A drone's flight battery hangs beneath this tray, which itself hangs from two rail holders. Positions are along the aircraft from the tray's centre, tail positive.

- Holders above at −61 and +61 mm, each with two threaded M3 inserts 7.6 mm apart across the aircraft.
- The inserts are 4 mm deep, for screws 6 mm long.
- Battery: 46 wide, 155 long, 50 high, 850 g, centred at +14.
- Two 16 mm wide straps pass round battery and tray at −14 and +38. They must not creep along the tray or chafe at its edges.
- A 4 mm foam pad, 112 mm long, lies between tray and battery.
- Landing load from the battery: 160 N downward.
- 150 trays a year.

The straps pull the tray down between its two holders, so it works as a beam on a 122 mm span. A plain sheet of 5052, laser-cut, does this at the lowest cost.

The rear holder lies nearer the battery, so the front one takes 160 × 47/122 = 62 N. At the front strap that gives 62 × 47 = 2,900 N mm. The tray is 46 mm wide there, and 2 mm thick: 2,900 / 30.7 = 95 MPa, half the yield stress. In 1.5 mm it would be 168 MPa, too close. Two millimetres also lets the 6 mm screws fill their inserts.

The sheet is 134 × 52 mm. Notches 3 mm deep and 20 mm long keep each strap in place and shield its 1.2 mm webbing from the sides. Corners are rounded to 1.2 mm and the piece is tumbled, to spare the webbing. There are no windows. The screw heads lie just beyond the pad's ends.

The part in FreeCAD (millimetres):

```python
"""Battery tray."""

import FreeCAD as App
import Part
from FreeCAD import Vector

SIDES = (1, -1)
M2 = 2
M25 = 2.5
M3 = 3
M4 = 4
CLEAR = {M2: 2.4, M25: 2.9, M3: 3.2, M4: 4.5}
HANGER_T = 3
HANGER_BOLT = 3.8
RING_LIP = 2
RING_L, FRAME_HANGERS = HANGER_T + 2 * RING_LIP, (-30, 92)
TRAY_HANGERS = [y + RING_L for y in FRAME_HANGERS]  # each one rubber ring's length behind a holder of the frame, on the same rails
TRAY_T, TRAY_L, TRAY_W = 2, 134, 52
TRAY_Y = sum(TRAY_HANGERS) / 2
BATTERY = (46, 155, 50)
STRAP_W = 16
STRAPS = (24, 76)


def both_sides(points):
    return [(side * x, y) for side in SIDES for x, y in points]


tray = Part.makeBox(TRAY_W, TRAY_L, TRAY_T, Vector(-TRAY_W / 2, -TRAY_L / 2, 0))

notch_w, notch_l = TRAY_W - BATTERY[0], STRAP_W + 4
tray = tray.cut([
    Part.makeBox(notch_w, notch_l, TRAY_T, Vector(x - notch_w / 2, y - notch_l / 2, 0))
    for x, y in both_sides([(TRAY_W / 2, y - TRAY_Y) for y in STRAPS])
]).removeSplitter()

upright = [e for e in tray.Edges if e.BoundBox.ZLength > TRAY_T / 2]
tray = tray.makeFillet(1.2, upright)

tray = tray.cut([
    Part.makeCylinder(CLEAR[M3] / 2, TRAY_T, Vector(x, y, 0))
    for x, y in both_sides([(HANGER_BOLT, y - TRAY_Y) for y in TRAY_HANGERS])
])

result = tray
Part.show(result)
```
